The suction plate of a slab lifter turns by hand under a hub and is locked at each quarter turn. This part joins the plate to its spindle and receives the locking pin. Heights are from the plate's top face.

- Plate: four tapped M8 holes at (±53, ±53).
- Spindle: 34.94 in diameter, on the centre, joined for good. Its head lies below, in a clearance hole in the plate.
- Locking pin: 15.8 in diameter with a 1 mm end chamfer, 52 from the centre at 254°, counted anticlockwise from +X as seen from above. It comes down to 1.9 above the plate when the load hangs.
- The hub's underside is 18.7 up; leave at least 8.5 below it for a thrust ring and dust seal.
- Loads: 4.17 kN pulling down, up to 100 off centre; the same sideways, 56 below the plate's top; 417 N m about the spindle, all on the pin.
- Wet stone dust. 60 a year.

The pin sets the thickness. 417 N m at 52 mm is 8.0 kN, pressing on the side of one hole. In 9.53 mm plate about 6.2 mm of full contact remains after the chamfers, so the pressure is some 80 MPa, easy for S355. The plate also leaves 9.1 below the hub.

I laser cut a square of 134 with 4 mm corners. That leaves 9 mm of metal outside the locking holes and 9.5 outside the bolt holes. The bolts work hardest with the load hanging 100 off centre toward a corner: 417 N m over the 150 mm diagonal is 2.8 kN, and with a quarter of the weight one bolt takes 3.8 kN.

The four locking holes are 16, which gives the pin 0.2 of play, or about 0.2 degrees. They and the 35 mm spindle seat are finished in one set-up, because their spacing decides whether the pin drops in at every quarter. All five have 0.5 chamfers. The bolt holes are a plain 9. S355 welds well to the spindle, and zinc plating follows the weld.

The part in FreeCAD (millimetres):

```python
"""Index foot."""

import math

import FreeCAD as App
import Part
from FreeCAD import Vector

SIDES = (-1, 1)
LEAD_IN = 0.5
STUD_HOLE = 9
FOOT_W, FOOT_T, FOOT_PITCH = 134, 9.53, 106
FOOT_BOLTS = [(a * FOOT_PITCH / 2, b * FOOT_PITCH / 2) for a in SIDES for b in SIDES]
JOURNAL_D = 35
INDEX_R = 52
INDEX_ANGLE = 254
INDEX_D = 16


def panel(width, height, radius, thickness):
    box = Part.makeBox(width, height, thickness, Vector(-width / 2, -height / 2, 0))
    corners = [e for e in box.Edges if e.BoundBox.ZLength > thickness / 2]
    return box.makeFillet(radius, corners)


def holes(d, places):
    return [Part.makeCylinder(d / 2, FOOT_T + 2, Vector(x, y, -1)) for x, y in places]


def rims(shape, d):
    return [e for e in shape.Edges if isinstance(e.Curve, Part.Circle) and abs(e.Curve.Radius - d / 2) < 1e-4]


index_angles = [math.radians(INDEX_ANGLE + 90 * i) for i in range(4)]
index_places = [(INDEX_R * math.cos(a), INDEX_R * math.sin(a)) for a in index_angles]

foot = panel(FOOT_W, FOOT_W, 4, FOOT_T)
foot = foot.cut(holes(JOURNAL_D, [(0, 0)]) + holes(STUD_HOLE, FOOT_BOLTS) + holes(INDEX_D, index_places))
foot = foot.makeChamfer(LEAD_IN, rims(foot, JOURNAL_D) + rims(foot, INDEX_D))

result = foot
Part.show(result)
```
